- Body of an enclosed linear stage: it carries guides and drive screw, and shields them at the sides. 1,000 a year.
- Datum: mounting face, centre plane, mid-length.
- Two rails, 15 wide and 385 long, 84 apart, undersides 29 up; seven M4 screws each at 60 pitch.
- Screw axis 33 up. Support feet 60 wide reach 25 below it: one 25 long at -132.5 (four M6, 46 x 13), one 20 long at +186 (two M6, 46 apart).
- The nut's flange reaches 20 below the axis.
- Stops: M4 screws at -113 and +169, 51 apart.
- End plates, 125 wide, at ±198: M5 at (±36, 6.5) and (±49.5, 23), 4 mm pins at (±37, 23.5).
- The carriage passes 57 up over the side edges.
- Flat machine bed, M6 bolts or slot-6 nuts; switches on M4 nuts.
- 500 N in any direction; 5.1 kN along the screw if the motor stalls.

The section is the same from end to end, so I extrude it in 6063-T6, 125 x 50, and saw it to 396. Milled from solid, a 6.7 kg block would end as 2.1 kg.

The underside is milled to one plane, and the rail seats are cut parallel to it, each against a shoulder 2.5 high. Bolt heads then clamp solid floor instead of bending the body.

The floor is 12 thick, which leaves 1 under the nut's flange. Pockets 4 deep bring the support feet to their height, 8 up. Their ends take the stall thrust at under 30 MPa; the far wall, 2 thick, leans on the end plate.

A hollow of 14 x 8 under each rail saves metal and still leaves 11 of thread for the M4 screws. Walls 2.5 thick rise to 50, 7 below the carriage. T-slots in the underside and walls take bed nuts and switches anywhere along the length.

CAD program (build123d, mm):

```python
"""Base."""

from math import radians, tan
from build123d import *

def grid(xs, ys):
    return [(x, y) for x in xs for y in ys]


def both(size):
    """Two places, size apart, about the middle."""
    return (-size / 2, size / 2)


PITCH = {3: 0.5, 4: 0.7, 5: 0.8, 6: 1.0}
CLEARANCE = {3: 3.4, 4: 4.5, 5: 5.5, 6: 6.6}
DRILL_POINT = 140
RUN_OUT = 2  # pitches of drilled hole under a blind thread
REAM_STOCK, REAM_RUN_OUT = 0.2, 0.5
LEAD_IN, EDGE_BREAK = 0.5, 0.4
SEAT_STOCK = 0.5  # left on an extrusion where a seat is milled
DIE_R = 0.4  # corner radius of the extrusions
DIE_LEAD_IN = LEAD_IN + SEAT_STOCK  # on a shoulder that is milled afterwards
BODY_L, BODY_W = 416, 125
PLATE_T = 10
BASE_L = BODY_L - 2 * PLATE_T
BEVEL_W, BEVEL_H = 5, 6
AXIS_H = 33
WALL_H = 50
WALL_T = 2.5
BOLT_SLOT = (6.3, 2, 10.5, 5.8)  # M6: slot-6 hammer nuts drop in anywhere, ISO 4032 nuts slide in from an end
BOLT_SLOT_SPAN = 92
SENSOR_SLOT = (5, 1.8, 7.5, 6)  # M4, for switch brackets: DIN 562 square nuts roll in through the mouth, ISO 4032 nuts fit
SENSOR_SLOT_H = (13, 23)
FLUTE_R, FLUTE_DEPTH = 0.7, 0.5
WALL_FLUTE_H = (38.5, 40.5, 42.5, 44.5)
UNDERSIDE_FLUTE_SPAN = 67
MOUNT_PITCH, MOUNT_SPAN = 100, 52
MOUNT_HOLES = grid((-MOUNT_PITCH, 0, MOUNT_PITCH), both(MOUNT_SPAN))
CHANNEL_W, FLOOR_H = 64, 12  # 1 under the nut's flange
MOUNT_SEAT_D, MOUNT_SEAT_H = 11, FLOOR_H - SEAT_STOCK  # spot faces for the heads of the mounting bolts
VOID_Y, VOID_H, VOID_W, VOID_T, VOID_R = 45.5, 14, 14, 8, 2  # hollow under each rail seat
END_SCREWS = grid(both(72), [6.5]) + grid(both(99), [23])  # M5 threads for the end plates
END_THREAD = 13
DOWELS = grid(both(74), [23.5])
DOWEL_D = 4
DOWEL_SEAT = 7
DOWEL_PRESS = 3.98
RAIL_SPAN, RAIL_SEAT_H = 84, 29
RAIL_W = 15
RAIL_PITCH = 60
RAIL_HOLES = 7
RAIL_SCREW_X = [(k - (RAIL_HOLES - 1) / 2) * RAIL_PITCH for k in range(RAIL_HOLES)]
RAIL_SCREWS = grid(RAIL_SCREW_X, both(RAIL_SPAN))
RAIL_SHOULDER_Y, RAIL_SHOULDER_H = (RAIL_SPAN - RAIL_W) / 2, RAIL_SEAT_H + 2.5
RAIL_SEAT_W = RAIL_W + 1
DECK_H = RAIL_SEAT_H + SEAT_STOCK
SUPPORT_BOLT_SPAN, FIXED_BOLT_PITCH = 46, 13
FIXED_X, FLOATING_X = -132.5, 186
FIXED_BOLTS, FLOATING_BOLTS = [FIXED_X + x for x in both(FIXED_BOLT_PITCH)], [FLOATING_X]
SUPPORT_BOLTS = grid(FIXED_BOLTS + FLOATING_BOLTS, both(SUPPORT_BOLT_SPAN))
SUPPORT_W = 60
SUPPORT_FOOT = 25
FIXED_L, FLOATING_L = 25, 20
SUPPORT_SEAT_H = AXIS_H - SUPPORT_FOOT
POCKET_PLAY, CORNER_RELIEF_D, CORNER_RELIEF_IN = 0.1, 6, 2
POCKET_W, POCKETS = SUPPORT_W + POCKET_PLAY, [(FIXED_X, FIXED_L + POCKET_PLAY), (FLOATING_X, FLOATING_L + POCKET_PLAY)]
FIXED_FACE_X, FLOATING_FACE_X = FIXED_X + FIXED_L / 2, FLOATING_X - FLOATING_L / 2
STOP_L = 14
STOP_SCREW_SPAN = 51
STOP_THREAD = 7.1
STOP_SCREWS = grid((FIXED_FACE_X + STOP_L / 2, FLOATING_FACE_X - STOP_L / 2), both(STOP_SCREW_SPAN))
UP, DOWN = (Align.CENTER, Align.CENTER, Align.MIN), (Align.CENTER, Align.CENTER, Align.MAX)


def tap_drill(size):
    return round(size - PITCH[size], 1)


def drill_depth(size, thread):
    return thread + RUN_OUT * PITCH[size]


def point_length(d):
    return d / 2 / tan(radians(DRILL_POINT / 2))


def hole(d, depth):
    Cylinder(d / 2, depth, align=DOWN, mode=Mode.SUBTRACT)


def blind_hole(d, depth):
    hole(d, depth)
    with Locations(Location((0, 0, -depth), (180, 0, 0))):
        Cone(d / 2, 0, point_length(d), align=UP, mode=Mode.SUBTRACT)


def lead_in(d, size=LEAD_IN):
    Cone(d / 2, d / 2 + size, size, align=DOWN, mode=Mode.SUBTRACT)


def tapped_hole(size, thread):
    hole(size, thread)
    blind_hole(tap_drill(size), drill_depth(size, thread))


def dowel_hole(d, depth):
    hole(d, depth)
    blind_hole(DOWEL_D - REAM_STOCK, depth + REAM_RUN_OUT)
    lead_in(d, EDGE_BREAK)


def at_height(points, z):
    return Locations(*[(x, y, z) for x, y in points])


def mirrored(half):
    """A closed outline, counter-clockwise, from its right half."""
    return half + [(-x, y) for x, y in reversed(half)]


def t_slot(mouth, lip, width, depth):
    with BuildSketch() as slot:
        Rectangle(mouth, 2 * lip)
        with Locations((0, lip + depth / 2)):
            Rectangle(width, depth)
    return slot.sketch


def die_corners(section):
    """The corners that have room for the die's radius."""
    cramped = [v for e in section.edges() if e.length < 3 * DIE_R for v in e.vertices()]
    return [v for v in section.vertices() if v not in cramped]


def flutes(width, heights):
    with Locations(*grid(both(width + 2 * (FLUTE_R - FLUTE_DEPTH)), heights)):
        Circle(FLUTE_R, mode=Mode.SUBTRACT)


def side_slots(sizes, width, heights):
    slot = t_slot(*sizes)
    with Locations(*[Location((side * width / 2, h), side * 90) for side in (1, -1) for h in heights]):
        add(slot, mode=Mode.SUBTRACT)


def base_section():
    side, shoulder, slot = BODY_W / 2, RAIL_SHOULDER_Y + SEAT_STOCK, t_slot(*BOLT_SLOT)
    half = [(side - BEVEL_W * (BEVEL_H + SEAT_STOCK) / BEVEL_H, -SEAT_STOCK), (side, BEVEL_H), (side, WALL_H),
            (side - WALL_T, WALL_H), (side - WALL_T, DECK_H), (shoulder, DECK_H), (shoulder, RAIL_SHOULDER_H - DIE_LEAD_IN),
            (shoulder - DIE_LEAD_IN, RAIL_SHOULDER_H), (CHANNEL_W / 2, RAIL_SHOULDER_H), (CHANNEL_W / 2, FLOOR_H)]
    with BuildSketch() as section:
        Polygon(*mirrored(half), align=None)
        with Locations(*grid(both(BOLT_SLOT_SPAN), [0])):
            add(slot, mode=Mode.SUBTRACT)
        side_slots(SENSOR_SLOT, BODY_W, SENSOR_SLOT_H)
        fillet(die_corners(section), DIE_R)
        flutes(BODY_W, WALL_FLUTE_H)
        with Locations(*grid(both(UNDERSIDE_FLUTE_SPAN), [-SEAT_STOCK])):
            Circle(SEAT_STOCK + FLUTE_DEPTH, mode=Mode.SUBTRACT)
        with Locations(*grid((-VOID_Y, VOID_Y), [VOID_H])):
            RectangleRounded(VOID_W, VOID_T, VOID_R, mode=Mode.SUBTRACT)
    return section.sketch


def strip(y0, y1, z0, z1, length):
    """Mills a strip away along the whole length."""
    with Locations((0, (y0 + y1) / 2, (z0 + z1) / 2)):
        Box(length, abs(y1 - y0), abs(z1 - z0), mode=Mode.SUBTRACT)


section = Plane.YZ * base_section()
with BuildPart() as base:
    extrude(section, amount=BASE_L / 2, both=True)
    strip(*both(BODY_W), -SEAT_STOCK, 0, BASE_L)  # mounting face
    for side in (1, -1):  # rail seats and their shoulders
        strip(side * RAIL_SHOULDER_Y, side * (RAIL_SHOULDER_Y + RAIL_SEAT_W), RAIL_SEAT_H, WALL_H, BASE_L)
    with BuildSketch(Plane.XY.offset(SUPPORT_SEAT_H)):
        for x, length in POCKETS:
            with Locations((x, 0)):
                Rectangle(length, POCKET_W)
                with GridLocations(length - 2 * CORNER_RELIEF_IN, POCKET_W - 2 * CORNER_RELIEF_IN, 2, 2):
                    Circle(CORNER_RELIEF_D / 2)
    extrude(amount=FLOOR_H - SUPPORT_SEAT_H, mode=Mode.SUBTRACT)
    with at_height(RAIL_SCREWS, RAIL_SEAT_H):
        hole(4, RAIL_SEAT_H - VOID_H)
    with at_height(SUPPORT_BOLTS, SUPPORT_SEAT_H):
        hole(6, SUPPORT_SEAT_H)
    with at_height(STOP_SCREWS, FLOOR_H):
        tapped_hole(4, STOP_THREAD)
    with at_height(MOUNT_HOLES, FLOOR_H):
        hole(CLEARANCE[6], FLOOR_H)
        hole(MOUNT_SEAT_D, FLOOR_H - MOUNT_SEAT_H)
    for way in (1, -1):
        with Locations(Plane((way * BASE_L / 2, 0, 0), x_dir=(0, way, 0), z_dir=(way, 0, 0))):
            with Locations(*END_SCREWS):
                tapped_hole(5, END_THREAD)
            with Locations(*DOWELS):
                dowel_hole(DOWEL_PRESS, DOWEL_SEAT)

result = base.part
```
